Ten a year of a rest that carries a patient's forearm on the bars of a powered elbow brace. The forearm is up to 94 mm across and lies on 3 mm of felt.

- Distances run along the forearm from the elbow axis. The space from 67 to 118 mm is free.
- The bars lie along the forearm on its outer side: 20 mm wide and together 7 mm thick, with a 3.5 mm slot. From 111 mm on, the one next to the arm is 28 mm wide, so anything beside the bars must end before that.
- They are clamped by two M3 studs, 17 mm apart and centred at 89 mm. The studs stand in a tapped plate of 26 × 10 × 4 mm on the arm's side. Washers and nuts add 4.8 mm outside the bars, and the studs end 7.2 mm outside them.
- The wearer must not feel plate or studs.
- The elbow drive pushes the forearm sideways through this part: 47 N in exercise, 152 N at its peak.
- Sweat and wiping.

The forearm and its felt set the inside radius at 50 mm. The shell is 6 mm thick, 42 mm long and reaches 43° to each side, so the arm lies in it from one side.

ABS is printed standing on end. The curved section then lies within the layers, and the sideways push doesn't peel them apart. Ten a year need no mould.

Two ribs form a 20.4 mm channel that keeps the cuff from turning on the bars. They are 4.8 mm thick and 12 mm high, so the nuts, which end at 11.8 mm, lie between them. The studs' ends, at 14.2 mm, stand 2.2 mm beyond the ribs. Fillets of 3 mm join them to the shell.

The tapped plate drops into a pocket from inside, over a 1.8 mm floor. It spreads the studs' pull over the print and ends 0.2 mm below the surface, under the felt. Two slots of 4 × 27 mm stand at 25° to each side.

The shell alone doesn't hold the arm in. Friction aside, a sideways push of 47 N against an edge at 43° also drives the arm out with 47 / tan 43° = 50 N, and the peak does so with 163 N. So a 25 mm hook-and-loop strap goes through both slots, back on itself, and round the arm. At the peak each of its two runs pulls with half of the 163 N and a little more for its slant, about 90 N. Its ends overlap by 60 mm, and these 15 cm² hold about 150 N at 10 N/cm². Once the felt is glued in, it is slit from outside, through the slots, to let the strap pass.

The model, in build123d:

```python
"""Forearm cuff. z runs along the forearm, and z = 0 is the cuff's middle, 89 mm from the elbow axis; y points outward from the arm."""

from build123d import *

BAR_W = 20
M3_CLEAR = 3.4
CUFF_W, CUFF_T, CUFF_BOLT_PITCH, CUFF_FLOOR = 42, 6, 17, 1.8
RIB_X, RIB_EDGE, RIB_ROOT = 15, 2, 3
PLAY = 0.2
FOREARM_CUFF_FORM = dict(radius=56, span=43, slot_at=25, slot=27, rib=12)
STRAP_SLOT_W = 4
STUD_PLATE_W = 10
CUFF_PLATE_L = 26


def sector(inner, outer, start, end):
    """Part of a ring about the origin."""
    with BuildSketch(mode=Mode.PRIVATE) as band:
        with BuildLine():
            a = CenterArc((0, 0), inner, start, end - start)
            b = CenterArc((0, 0), outer, start, end - start)
            Line(a @ 0, b @ 0)
            Line(a @ 1, b @ 1)
        make_face()
    return band.sketch


def cuff(radius, span, slot_at, slot, rib):
    """A shell round the arm with a channel for the bar, whose back lies on y = 0."""
    with BuildPart() as shell:
        with BuildSketch() as section:
            with Locations((0, -radius)):
                add(sector(radius - CUFF_T, radius, 90 - span, 90 + span))
            with Locations((0, -CUFF_T + 1)):
                Rectangle(2 * RIB_X, rib + CUFF_T - 1, align=(Align.CENTER, Align.MIN))
            Rectangle(BAR_W + 2 * PLAY, 2 * rib, align=(Align.CENTER, Align.MIN), mode=Mode.SUBTRACT)
            fillet([v for v in section.vertices() if abs(abs(v.X) - RIB_X) < 0.01 and v.Y < 0], RIB_ROOT)
            fillet([v for v in section.vertices() if abs(abs(v.X) - RIB_X) < 0.01 and v.Y > rib - 0.01], RIB_EDGE)
            fillet([v for v in section.vertices() if abs(v.X) > 2 * RIB_X], 1)
        extrude(amount=CUFF_W / 2, both=True)
        for side in (-1, 1):  # slots for the strap that holds the arm in
            with Locations(Pos(0, -radius) * Rot(0, 0, side * slot_at) * Pos(0, radius - CUFF_T / 2)):
                Box(STRAP_SLOT_W, 2 * CUFF_T, slot, mode=Mode.SUBTRACT)
        with BuildSketch(Plane.XZ):
            with GridLocations(0, CUFF_BOLT_PITCH, 1, 2):
                Circle(M3_CLEAR / 2)
        extrude(amount=CUFF_FLOOR, mode=Mode.SUBTRACT)
        with BuildSketch(Plane.XZ.offset(CUFF_FLOOR)):  # a pocket for the studs' plate
            Rectangle(STUD_PLATE_W + PLAY, CUFF_PLATE_L + PLAY)
        extrude(amount=CUFF_T, mode=Mode.SUBTRACT)
    return shell.part


result = cuff(**FOREARM_CUFF_FORM)
```
